Design the housing of a drone's tilting camera, 60 a year, for dry weather. Datum: the tilt axis along y, x forward, z up, mm.

The camera block is 34 x 32 x 36, centred at (1, 0, 0), with M3 threads underneath at x = -8 and 10. Its 5 mm video socket faces down at (1, 10). A 16 x 16 x 3 sensor sticks to the inside of the rear wall. The tilt motor's face lies at y = -23: four M3 threads on a 20 mm circle round an 8 mm cable bore, with 6 mm screws put in from inside. A cover closes the front at x = 23 with 2.2 mm tapping screws at (±18, ±20).

A fixed 6 mm post, at x = -24.1, z = -6.5 when level, ends 4 mm short of the motor's face plane. It must stop the camera at 32° up and 92° down. Everything must swing within 42 mm of the axis.

Bosses, a bed and stops inside and outside one thin box suit nylon powder printing, which needs no mould for 60 pieces. The case is 49 x 46 x 50 mm, and its corners stay within about 36 mm of the axis.

Walls are 2 mm, but 2.5 mm at the motor, where the screws pull. Those screws go in from inside, so the opposite wall has four 6.5 mm holes for the key. A 10 mm wide bed rises from the floor to the block's underside, 18 mm below the axis, and takes its two screws from below. An 8 mm hole beside it passes the video lead.

Two 5 mm lugs stand 7 mm out on the motor's side, so they overlap the post by 3 mm. Both lie 25 mm from the axis, as the post does, and are placed so that it meets one at each end of the tilt. Corner columns with 1.7 mm holes take the cover's screws.

The model, in build123d:

```python
"""Camera case."""

import math
from build123d import *

RIGHT = (0, -1, 0)
M3_CLEAR = 3.4
SPACER_D = 6
KEY_HOLE = 6.5
SERVO_BORE = 8
SERVO_ROTOR_PCD = 20
LINK_T = 2.5
PITCH_RANGE = (-30, 90)
OVERTRAVEL = 2
PITCH_STOP_R = 25
PITCH_STOP_ANGLE = 15
PITCH_LUG_D = 5
PITCH_LUG_H = 7
CAMERA_SIZE = (52, 46, 50)
CAMERA_WALL = 2
BEZEL_T = 3
BLOCK_SIZE = (34, 32, 36)
BLOCK_X = 1
BLOCK_SCREWS = (-8, 10)
VIDEO_Y = 10
BEZEL_SCREWS = [(y, z) for y in (-18, 18) for z in (-20, 20)]
UP = (Align.CENTER, Align.CENTER, Align.MIN)
DOWN = (Align.CENTER, Align.CENTER, Align.MAX)


def turned(x, y, degrees):
    a = math.radians(degrees)
    return x * math.cos(a) - y * math.sin(a), x * math.sin(a) + y * math.cos(a)


def ring_of(radius, count, start=0):
    return [turned(radius, 0, start + k * 360 / count) for k in range(count)]


def facing(x, y, z, way):
    """A place whose Z axis points the given way."""
    return Location(Plane((x, y, z), z_dir=way))


def bore(d, depth):
    Cylinder(d / 2, depth, align=DOWN, mode=Mode.SUBTRACT)


SERVO_ROTOR_HOLES = ring_of(SERVO_ROTOR_PCD / 2, 4, 45)
CASE_FRONT = CAMERA_SIZE[0] / 2 - BEZEL_T
LUG_LEAD = OVERTRAVEL + 2 * math.degrees(math.asin((SPACER_D + PITCH_LUG_D) / 4 / PITCH_STOP_R))
PITCH_LUGS = [turned(-PITCH_STOP_R, 0, PITCH_STOP_ANGLE + end + way * LUG_LEAD) for end, way in zip(PITCH_RANGE, (-1, 1))]

length, width, height = CAMERA_SIZE
with BuildPart() as case:
    with BuildSketch(Plane.YZ.offset(CASE_FRONT)):
        RectangleRounded(width, height, 4)
    extrude(amount=BEZEL_T - length)
    fillet(case.faces().sort_by(Axis.X)[0].edges(), 3.5)
    with BuildSketch(Plane.YZ.offset(CASE_FRONT)):
        with Locations(((LINK_T - CAMERA_WALL) / 2, 0)):
            RectangleRounded(width - CAMERA_WALL - LINK_T, height - 2 * CAMERA_WALL, 2)
        with Locations(*BEZEL_SCREWS):
            Circle(3.2, mode=Mode.SUBTRACT)
        with Locations(*[(y * 1.2, z * 1.1) for y, z in BEZEL_SCREWS]):
            Rectangle(7, 4, mode=Mode.SUBTRACT)
        with Locations((0, -BLOCK_SIZE[2] / 2)):  # the camera block's bed
            Rectangle(10, height, align=(Align.CENTER, Align.MAX), mode=Mode.SUBTRACT)
    extrude(amount=BEZEL_T + CAMERA_WALL - length, mode=Mode.SUBTRACT)
    with Locations(*[facing(CASE_FRONT, y, z, (1, 0, 0)) for y, z in BEZEL_SCREWS]):
        bore(1.7, 6)
    with Locations(*[facing(x, CAMERA_WALL - width / 2, z, RIGHT) for x, z in PITCH_LUGS]):
        Cylinder(PITCH_LUG_D / 2, PITCH_LUG_H + CAMERA_WALL, align=UP)
    with Locations(facing(0, -width / 2, 0, (0, -1, 0))):
        bore(SERVO_BORE, LINK_T)
        with Locations(*SERVO_ROTOR_HOLES):
            bore(M3_CLEAR, LINK_T)
    with Locations(*[facing(x, width / 2, z, (0, 1, 0)) for x, z in SERVO_ROTOR_HOLES]):  # for the key
        bore(KEY_HOLE, CAMERA_WALL)
    with Locations(*[facing(x, 0, -height / 2, (0, 0, -1)) for x in BLOCK_SCREWS]):
        bore(M3_CLEAR, 10)
    with Locations(facing(BLOCK_X, VIDEO_Y, -height / 2, (0, 0, -1))):  # for the video lead and its plug
        bore(8, CAMERA_WALL)

result = case.part
```
